This is the folding propeller blade for the two rotors of our washing drone that turn clockwise, seen from above. Two blades make a rotor.

The hub's pivot is the datum, 21.5 mm from the shaft. Its post is 6.9 mm in diameter. Between the washers there is a 4.4 mm space for the root. For folding, the blade swings at least 90° each way past a hub block whose corners lie 12.3 mm inboard of the pivot and 12 mm to each side. The nearest rotor's shaft is 585 mm away and carries blades of the same length.

In hover a rotor lifts 25 N at about 3,100 rpm, and the motor can hold 0.9 N·m. Peak lift is 42 N, and top speed 4,600 rpm. Blades meet spray, grit and careless packing, and crews replace them on site. Make 800 a year.

A twisted, thin blade needed 800 times a year, and alike each time for balance, suits moulding. Glass-filled nylon, PA6-GF30, gives stiffness and survives knocks. The mould's parting follows the twist.

The tip lies 245 mm from the pivot, so the disc is 533 mm across and clears the next one by about 50 mm. The pitch is 254 mm: the slope is 0.15 at the tip and is held to 0.42 inboard. The chord grows to 51 mm and narrows to 7 mm at the tip, while the section thins to save mass far out.

The root is 4.4 mm thick, with a 7.1 mm bore in an eye of 10 mm radius. A blade weighs about 30 g, centred 115 mm from the shaft, so at 4,600 rpm it pulls with 800 N. Across the eye's 57 mm² that is 14 MPa. Bending at the neck under peak lift is still to be tested. A 0.3 mm flat on the eye keeps the gate's stub inside the round.

CAD program (build123d, mm):

```python
"""CW blade."""

from math import radians, sqrt
from build123d import *

PROP_PITCH = 254
PIVOT_R = 21.5
POST_D = 7
ROOT_R = 10
ROOT_T = 4.4
GATE_FLAT = 0.3
BLADE_ROWS = ((15, 19, 4, 0, 0), (24, 25, 4, 1, 0), (38, 41, 4, 3, 0), (55, 51, 4, 4, 0), (78, 51, 3.7, 4, 0.3), (110, 45, 3.2, 3, 1), (145, 38, 2.7, 2, 2),
              (180, 30, 2.2, 1.5, 3.5), (210, 23, 1.8, 2, 5), (232, 16, 1.5, 4, 6.3), (245, 7, 1.2, 8, 7))


def blade_point(row, hand, share, side=0):
    """A point of a blade section, at that share of the chord from the leading edge: on the mean line, or on the upper or lower skin."""
    span, chord, thick, sweep, rise = row
    blend = min((span - BLADE_ROWS[0][0]) / 30, 1)
    slope = min(PROP_PITCH / (radians(360) * (span + PIVOT_R)), 0.42) * blend
    ahead = (0.5 - share) * chord - sweep
    s = min(max(share, 0), 1)
    skin = (thick - 0.3) * 1.3 * sqrt(s) * (1 - s) + 0.4 * sqrt(s)
    return span, hand * ahead, rise + slope * ahead + 0.14 * chord * s * (1 - s) * blend + side * skin


def blade(hand):
    """hand 1 turns anticlockwise, seen from above."""
    shares = (1, 0.8, 0.6, 0.4, 0.24, 0.12, 0.04, 0.01)
    sections = []
    for row in BLADE_ROWS:
        points = [blade_point(row, hand, s, 1) for s in shares] + [blade_point(row, hand, 0)] + [blade_point(row, hand, s, -1) for s in shares[::-1]]
        run = [1 - sqrt(s) for s in shares] + [1] + [1 + sqrt(s) for s in shares[::-1]]
        sections.append(Wire([Edge.make_spline([Vector(p) for p in points], parameters=run), Edge.make_line(points[-1], points[0])]))
    with BuildPart() as piece:
        with BuildSketch():
            Circle(ROOT_R)
            Rectangle(BLADE_ROWS[0][0] + 1, 2 * ROOT_R, align=(Align.MIN, Align.CENTER))
            Circle(POST_D / 2 + 0.05, mode=Mode.SUBTRACT)
            with Locations((-ROOT_R, 0)):
                Rectangle(2 * GATE_FLAT, ROOT_R, mode=Mode.SUBTRACT)
        extrude(amount=ROOT_T / 2, both=True)
        add(Solid.make_loft(sections))
    return piece.part


with BuildPart() as piece:
    mirror(blade(1), Plane.XZ)

result = piece.part
```
